- Door of a robot's electrical bay, flush with the skin around it; 300 a year.
- Datum: centre of the opening, on the skin's outer face. The opening is 316 wide and 629 high.
- Hinge axis: 150.5 to the right and 5.5 behind the face. Hinge centres are 214 above and 216 below the datum.
- Each hinge's door leaf lies on the door's inside, from its centre to 30 above. The fixed leaf needs the door's edge open to 12 below its centre.
- Latch: a body 36 x 88, centred 102 to the left and 1 up.
- A fixed stop stands 15 behind the face, 143 to 159 to the left and 194 up.
- An inductive switch, 138 left and 114 up, has its nose 4.5 behind the face and must sense steel within 8.
- Opened often, sometimes slammed.

A flat sheet of this size would drum and bow, so the door is a shallow pan: 1.5 mm DC01, laser-cut, with its edges bent back 15 mm. Steel also gives the inductive switch its target, 3 mm from its nose.

The pan is 312 x 625 mm, which leaves 2 mm all round. Top, bottom and latch side have flanges along their length, with small reliefs at the corners. The latch-side flange is 15 mm deep so that its edge lands on the stop just as the door comes flush.

On the hinge side a full flange would run into the fixed leaves. That flange is 350 mm long and stands between the hinges, with a 2 mm relief at each end.

The latch's cutout is 36.4 x 88.4 mm, 0.2 mm clear on each side.

The model, in CadQuery:

```python
"""Door. From the datum, x runs to the right, y down and z into the bay."""

import cadquery as cq
import math

SKIN_T = 1.5
DOOR_X = -420
DOOR_Z = 506
DOOR_W = 312
DOOR_H = 625
DOOR_DEEP = 15
HINGE_ZS = (290, 720)
LATCH_X = -522
LATCH_Z = 507
LATCH_CUT_W = 36
LATCH_CUT_H = 88


def flange(a, b, t, height, wider=(0, 0)):
    """A flange bent up by 90 degrees, at a radius of t, from the edge a to b of a sheet that lies on z = 0 to its left."""
    a, b = cq.Vector(*a), cq.Vector(*b)
    way, length = (b - a).normalized(), (b - a).Length
    plane = cq.Plane(origin=a, xDir=cq.Vector(way.y, -way.x, 0), normal=way * -1)
    s = math.sqrt(0.5)
    bend = (
        cq.Workplane(plane)
        .moveTo(0, 0)
        .threePointArc((2 * t * s, 2 * t * (1 - s)), (2 * t, 2 * t))
        .lineTo(t, 2 * t)
        .threePointArc((t * s, 2 * t - t * s), (0, t))
        .close()
        .extrude(-length)
    )
    upright = (
        cq.Workplane(plane)
        .workplane(offset=wider[0])
        .moveTo(1.5 * t, (height + 2 * t) / 2)
        .rect(t, height - 2 * t)
        .extrude(-length - sum(wider))
    )
    return bend.union(upright)


x, y = DOOR_W / 2, DOOR_H / 2
left, top = x - 2 * SKIN_T, y - 2 * SKIN_T
trim = SKIN_T / 2  # a relief of SKIN_T is left at each corner
wide = 1.4 * trim

# the sheet, with a flange on each side but the right one
door = (
    cq.Workplane("XY")
    .moveTo(SKIN_T, 0)
    .rect(DOOR_W - 2 * SKIN_T, DOOR_H - 4 * SKIN_T)
    .extrude(SKIN_T)
    .union(flange((-left + trim, -top), (x, -top), SKIN_T, DOOR_DEEP, (wide, 0)))
    .union(flange((x, top), (-left + trim, top), SKIN_T, DOOR_DEEP, (0, wide)))
    .union(flange((-left, top - trim), (-left, -top + trim), SKIN_T, DOOR_DEEP, (wide, wide)))
)

# the hinge flange
edge, reach = x - 2 * SKIN_T, (HINGE_ZS[1] - HINGE_ZS[0]) / 2 - 40
notch = (
    cq.Workplane("XY")
    .moveTo((edge - SKIN_T + x) / 2, 0)
    .rect(3 * SKIN_T, 2 * (reach + 2))
    .extrude(SKIN_T)
)
tab = (
    cq.Workplane("XY")
    .moveTo(edge - SKIN_T / 2, 0)
    .rect(SKIN_T, 2 * reach)
    .extrude(SKIN_T)
)
door = (
    door.cut(notch)
    .union(tab)
    .union(flange((edge, -reach), (edge, reach), SKIN_T, DOOR_DEEP))
)

# the latch opening
latch = (
    cq.Workplane("XY")
    .moveTo(LATCH_X - DOOR_X, DOOR_Z - LATCH_Z)
    .rect(LATCH_CUT_W + 0.4, LATCH_CUT_H + 0.4)
    .extrude(SKIN_T)
)

result = door.cut(latch)
```
